- Toothed pulley for the wrist drives of a robot arm: one on each of three motors, one on a gear shaft. 800 a year.
- Belts: HTD 5M, 9 mm wide. One is 800 mm long and runs between two of these pulleys at 330 mm centres.
- Shafts: 14 mm, with a key 5 mm wide that stands 2 mm proud. The gear shaft's seat is 11.5 mm long.
- Datum: motor mounting face. The belt's middle runs 11.5 mm from it. A shoulder on the shaft ends at 5 mm, and a cover begins at 20 mm.
- At each belt's other end the partner pulley keeps the belt from walking off one side. This pulley guards the other.
- Up to 7,000 rpm; peak torque 2.4 N·m, reversing.
- Closed, dry housing.

The belt settles the tooth count: (800 − 2 × 330) / 5 = 28 teeth. That gives a pitch diameter of 44.6 mm and an outside diameter of 43.4 mm. At 2.4 N·m the belt pulls with 2.4 / 0.0223 = 108 N, which aluminium teeth carry easily, and the low inertia suits a motor that keeps reversing.

The toothed face is 10 mm wide for the 9 mm belt. There is a rim on one side only, 1.5 mm thick and 49.4 mm across. The partner's rim guards the other side. Face and rim together are 11.5 mm, the length of the gear shaft's seat.

The blank is turned, the keyway broached and the grooves milled. An M4 set screw at mid-face presses on the key and stops the pulley creeping along the shaft.

The model, in build123d:

```python
"""Pulley. z = 0 is the rim's face on the belt's side; on a motor it lies 16.5 mm from the mounting face, and z runs toward the motor."""

import math
from dataclasses import dataclass
from build123d import *

STOCK = 3
PITCH = {3: 0.5, 4: 0.7, 5: 0.8, 6: 1, 8: 1.25, 10: 1.5, 12: 1.75, 14: 2, 16: 2}
KEYS = {12: (4, 1.5), 14: (5, 2), 20: (6, 2.5), 28: (8, 3), 38: (5, 2)}  # shaft: width and height above it of its DIN 6885 key; the 38 is hollow


@dataclass(frozen=True)
class Servo:
    """A servo motor; z runs from the flange along the shaft. Lengths: flange, stator, brake and encoder, from the flange face."""
    square: float
    spigot: tuple
    bolts: tuple
    shaft: tuple
    key: tuple
    lengths: tuple


WRIST_SERVO = Servo(60, (50, 3), (70, 4), (14, 17), KEYS[14], (7, 66, 94, 112))
BELT_PITCH = 5
PULLEY_W = 10
PULLEY_RIM = 1.5
PULLEY_TEETH = 28
GROOVE_R, GROOVE_DEEP, GROOVE_FLARE, GROOVE_TIP = 1.6, 2.2, 6, 0.5  # HTD 5M: root radius, depth, lean of the flanks, tip radius


def point(axis, level, spot=(0, 0)):
    """A point at that level along X, Y or Z; spot holds the other two coordinates, in their order."""
    return Vector(*spot[:"XYZ".index(axis)], level, *spot["XYZ".index(axis):])


def toward(axis, sign, level, spot=(0, 0), turn=0):
    """The place of a round part whose own z runs along that axis."""
    across = (0, 1, 0) if axis == "X" else (1, 0, 0)
    return Location(Plane(point(axis, level, spot), x_dir=across, z_dir=point(axis, sign))) * Rot(0, 0, turn)


def rounded_face(axis, level, corners, r):
    face = Face(Wire.make_polygon([point(axis, level, c) for c in corners]))
    return face.fillet_2d(r, face.vertices()) if r else face


def grid(w, h, spot=(0, 0), turn=0):
    """The four corners of a rectangle."""
    corners = [Vector(a * w / 2, b * h / 2).rotate(Axis.Z, turn) for a, b in ((1, 1), (-1, 1), (-1, -1), (1, -1))]
    return [(spot[0] + c.X, spot[1] + c.Y) for c in corners]


def slab(axis, start, end, size, spot=(0, 0), r=0, turn=0, draft=0):
    """A rectangular block from start to end, with corner radius r; with draft it narrows from its start."""
    first = rounded_face(axis, start, grid(*size, spot, turn), r)
    if not draft:
        return Solid.extrude(first, point(axis, end - start))
    less = abs(end - start) * math.tan(math.radians(draft))
    last = rounded_face(axis, end, grid(size[0] - 2 * less, size[1] - 2 * less, spot, turn), r)
    return Solid.make_loft([first.outer_wire(), last.outer_wire()], ruled=True)


def block(x, y, z, r=0, axis="Z"):
    """A block between pairs of coordinates, with the edges along axis rounded."""
    spans = dict(zip("XYZ", (x, y, z)))
    along, across = spans.pop(axis), list(spans.values())
    return slab(axis, *along, [abs(b - a) for a, b in across], [(a + b) / 2 for a, b in across], r)


@dataclass(frozen=True)
class Cut:
    """Machined features of one kind (face, seat, journal, drill, ream, tap), sunk along an axis from mouth to floor at each spot."""
    kind: str
    axis: str
    mouth: float
    floor: float
    d: float | tuple  # a pair for a rectangle
    spots: tuple
    head: tuple = (0, 0)  # counterbore: across, deep
    edge: float = 0  # a seat's lead-in, or a rectangle's corner radius
    pitch: float = 0
    thread: float = 0  # of the screws that go through

    @property
    def out(self):
        return math.copysign(1, self.mouth - self.floor)

    def solids(self):
        for spot in self.spots:
            if isinstance(self.d, tuple):
                yield slab(self.axis, self.mouth, self.floor, self.d, spot, self.edge)
                continue
            deep, (head, sunk), r = abs(self.mouth - self.floor), self.head, self.d / 2
            side = [(head / 2, 0), (head / 2, -sunk), (r, -sunk)] if head else [(r + self.edge, 0), (r, -self.edge)] if self.edge else [(r, 0)]
            side.append((r, -deep))
            if self.kind == "tap":
                side += [(r - self.pitch / 2, -deep), (r - self.pitch / 2, -deep - 2 * self.pitch)]
            if self.kind == "ream":
                side += [(r - 0.15, -deep), (r - 0.15, -deep - 1)]
            back = 0
            if self.kind == "journal":
                side[0], back = (r - self.edge, 0), r + 4 * STOCK
            half = Face(Wire.make_polygon([(x, 0, z) for x, z in ((back, 0), *side, (back, side[-1][1]))]))
            yield toward(self.axis, self.out, self.mouth, spot) * Solid.revolve(half, 360, Axis.Z)

    def seats(self):
        """Where a screw's head, or a fitting's shoulder, bears."""
        return [toward(self.axis, self.out, self.mouth - self.out * self.head[1], spot) for spot in self.spots]


def keyway_in(bore, key=None):
    """Width, and depth from the axis, of the keyway in a hub."""
    width, high = key or KEYS[bore]
    return width, bore / 2 + high + 0.3


def broach(keyway, start, end):
    remove(block((0, keyway[1]), (-keyway[0] / 2, keyway[0] / 2), (start - 1, end + 1)))


def tapped(axis, mouth, floor, m, spots, pitch=0):
    return Cut("tap", axis, mouth, floor, m, tuple(spots), pitch=pitch or PITCH[m])


def remove(*solids):
    add(list(solids), mode=Mode.SUBTRACT)


def machine(cuts):
    """Takes a piece's machined features off the part in hand: faces first, then holes."""
    for cut in cuts.values():
        if cut.kind in ("face", "seat", "journal"):
            remove(*cut.solids())
    if holes := [s for cut in cuts.values() if cut.kind in ("drill", "ream", "tap") for s in cut.solids()]:
        remove(*holes)


def contour(steps, edge=0.5):
    """A turned half section (radius, z, radius of the arc that ends there) from corners (diameter, z).
    Outside corners are chamfered by edge; a third figure is the corner's own radius, or, if negative, its chamfer."""
    corners = [Vector(s[0] / 2, s[1]) for s in steps]
    hand = math.copysign(1, sum(a.cross(b).Z for a, b in zip(corners, corners[1:] + corners[:1])))
    out = []
    for k, here in enumerate(corners):
        back, ahead = corners[k - 1] - here, corners[(k + 1) % len(corners)] - here
        size = steps[k][2] if len(steps[k]) > 2 else -min(edge, 0.4 * back.length, 0.4 * ahead.length)
        if here.X == 0 or not size or ahead.cross(back).Z * hand <= 0 or abs(back.get_angle(ahead) - 90) > 1:
            out.append((here.X, here.Y, 0))
            continue
        a, b = here + back.normalized() * abs(size), here + ahead.normalized() * abs(size)
        out += [(a.X, a.Y, 0), (b.X, b.Y, -hand * max(size, 0))]
    return out


def half_section(steps, edge=0.5):
    nodes = contour(steps, edge)
    with BuildSketch(Plane.XZ) as sketch:
        with BuildLine():
            for a, b in zip(nodes[-1:] + nodes, nodes):
                RadiusArc(a[:2], b[:2], b[2]) if b[2] else Line(a[:2], b[:2])
        make_face()
    return sketch.sketch


def pulley_d(teeth):
    return round(teeth * BELT_PITCH / math.pi - 1.14, 2)


def pulley_blank(teeth, bore):
    d = pulley_d(teeth)
    return [(bore, -PULLEY_RIM), (d + 6, -PULLEY_RIM, -0.3), (d + 6, 0, -0.3), (d, 0), (d, PULLEY_W, -0.3), (bore, PULLEY_W)]


def pulley_cuts(teeth, bore):
    return {"set screw": tapped("X", pulley_d(teeth) / 2 + 1, bore / 2 - 2, 4, [(0, PULLEY_W / 2)])}


def groove_side(teeth, off=0.0):
    """One side of the groove on +x, so far off the metal: its root, the two ends of its flank, and the end of its tip radius."""
    rim, flank = pulley_d(teeth) / 2, Vector(1, 0).rotate(Axis.Z, GROOVE_FLARE)
    centre, across = Vector(rim - GROOVE_DEEP + GROOVE_R, 0), flank.rotate(Axis.Z, 90)
    foot = centre + across * (GROOVE_R + GROOVE_TIP)
    tip = across * foot.dot(across) + flank * math.sqrt((rim - GROOVE_TIP + 0.02) ** 2 - foot.dot(across) ** 2)
    return [centre - Vector(GROOVE_R - off, 0), centre + across * (GROOVE_R - off), tip - across * (GROOVE_TIP + off), tip + tip.normalized() * (GROOVE_TIP + off)]


def belt_groove(teeth):
    root, low, high, top = groove_side(teeth)
    with BuildSketch() as sketch:
        with BuildLine():
            RadiusArc(root, low, GROOVE_R)
            Line(low, high)
            RadiusArc(high, top, -GROOVE_TIP)
            Polyline(top, (top.X + 1, top.Y), (top.X + 1, 0))
            mirror(about=Plane.XZ)
        make_face()
    return sketch.sketch.face()


teeth = PULLEY_TEETH
bore = WRIST_SERVO.shaft[0]

groove = Solid.extrude(belt_groove(teeth), (0, 0, PULLEY_W))
with BuildPart() as part:
    revolve(half_section(pulley_blank(teeth, bore)), Axis.Z)
    remove(*[groove.rotate(Axis.Z, k * 360 / teeth) for k in range(teeth)])
    broach(keyway_in(bore), -PULLEY_RIM, PULLEY_W)
    machine(pulley_cuts(teeth, bore))

result = part.part
```
